- Holds 50 ml of drug in a repeating syringe; the user watches the level through it.
- Each millilitre must take 1.8 mm of piston travel; the full stroke is 92 mm.
- Sits inside a guard sleeve with a 29.4 mm bore.
- Datum: the front seat. The rear seat is 105.4 mm behind it. A rubber gasket lies on each seat, 29.2 mm outside, 23 mm inside and 1.5 mm thick, to be squeezed 0.3 mm.
- A rubber piston, 27.1 mm across when free, enters from the rear during assembly.
- Pressure up to 5 bar with a blocked needle.
- Touches the drug; wiped with alcohol, steamed at 134 °C.
- 4,000 a year, plus spares.

Travel fixes the bore: 1000/1.8 = 556 mm², which is 26.6 mm across. The seats fix the length: 105.4 − 2 × 1.2 = 103 mm.

Borosilicate 3.3 stays clear through alcohol and repeated steam, and its low expansion suits sudden heating. Drawn tube 29 mm outside leaves 0.2 mm all round in the sleeve and a 1.2 mm wall. At 5 bar the hoop stress is 0.5 × 26.6/(2 × 1.2) = 5.5 MPa, low enough for glass.

The tube is cut and its ends are ground. Both mouths have a lead-in 0.5 mm wide and 1 mm long, which opens them to 27.6 mm so that the piston's lip enters without being cut. The outer rims are broken by 0.2 mm against chipping. That leaves a flat land 0.5 mm wide to press on the gasket. Both ends are alike, so the tube can't be fitted the wrong way round.

The part in build123d (millimetres):

```python
"""Glass barrel. z = 0 is its front end, 1.2 mm behind the front seat; z runs toward the rear."""

from build123d import *

GLASS_D, GLASS_BORE, GLASS_L, LEAD_IN, RIM_BREAK = 29, 26.6, 103, (0.5, 1), 0.2  # LEAD_IN for the piston: wide, long
GLASS_RIM = [(GLASS_BORE / 2, LEAD_IN[1]), (GLASS_BORE / 2 + LEAD_IN[0], 0), (GLASS_D / 2 - RIM_BREAK, 0), (GLASS_D / 2, RIM_BREAK)]


def outline(corners):
    with BuildLine() as rim:
        FilletPolyline([c[:2] for c in corners], radius=[c[2] if len(c) > 2 else 0 for c in corners], close=True)
    return Face(rim.wire())


with BuildPart() as glass:
    with BuildSketch(Plane.XZ):
        add(outline(GLASS_RIM + [(r, GLASS_L - z) for r, z in GLASS_RIM[::-1]]))
    revolve(axis=Axis.Z)

result = glass.part
```
